Four uprights carry the upper half of a mobile robot on its welded chassis, and this is one of them. Measured from the underside of the chassis floor plate, which is 6 mm thick and has a square opening for the upright, the top plate rests on it at 263 mm and is held by one central M10 screw that reaches 19 mm down; a 4 mm web is welded to one side up to 161 mm, the edge of a second plate meets the opposite side, and two decks higher up leave a 34 mm square way. It bears up to 820 N down, 120 N up and 75 N sideways at the top, indoors, and 200 are needed a year.

The loads are small. Above the web 102 mm stand free, so 75 N gives 7.7 N m and, on a 30 mm square (section modulus 4500 mm³), under 2 MPa. The screw and the welds set the size: 30 mm leaves 10 mm of steel on each side of an M10 thread and gives flat faces for the web and the plate. It also passes the 34 mm way with 2 mm all round.

Bright square bar in S235 welds well and needs only a saw cut. The finished length is 263 mm, from the floor plate's underside to the top plate. Welding pulls the four uprights out of level, so their tops are faced together afterwards and tapped in the same set-up. The thread is 22 mm deep for 19 mm of screw, with the drill running three pitches further.

The part in build123d (millimetres):

```python
"""Pillar."""

from build123d import *

SHEET = 1.5  # covers, fascias and skins; also their inside bend radius
COVER_Z, COVER_PLAY = 38, 0.5
TOP_Z = 303
FLOOR_Z = COVER_Z + SHEET + COVER_PLAY
PILLAR = 30
PITCH = {2.5: 0.45, 3: 0.5, 4: 0.7, 5: 0.8, 6: 1, 8: 1.25, 10: 1.5}  # ISO 261, coarse
UP = (0, 0, 1)
DOWN = (0, 0, -1)
RIGHT = (1, 0, 0)
BACK = (0, 1, 0)
CUT = Mode.SUBTRACT
STANDING = (Align.CENTER, Align.CENTER, Align.MIN)


def seat(point, way=UP, across=None):
    """A place whose z points along way."""
    across = across or next(axis for axis, part in zip((RIGHT, BACK, UP), way) if abs(part) < 1e-6)
    return Plane(origin=point, x_dir=across, z_dir=way).location


def bosses(d, length, points, way=UP, mode=Mode.ADD):
    with Locations(*[seat(p, way) for p in points]):
        Cylinder(d / 2, length, align=STANDING, mode=mode)


def holes(d, depth, points, way=UP):
    bosses(d, depth, points, way, CUT)


def tapped(size, depth, points, way=UP):
    """Blind threads, drilled three pitches deeper."""
    holes(size, depth, points, way)
    holes(size - PITCH[size], depth + 3 * PITCH[size], points, way)


with BuildPart() as pillar:
    Box(PILLAR, PILLAR, TOP_Z - FLOOR_Z, align=STANDING)
    tapped(10, 22, [(0, 0, TOP_Z - FLOOR_Z)], DOWN)

result = pillar.part
```
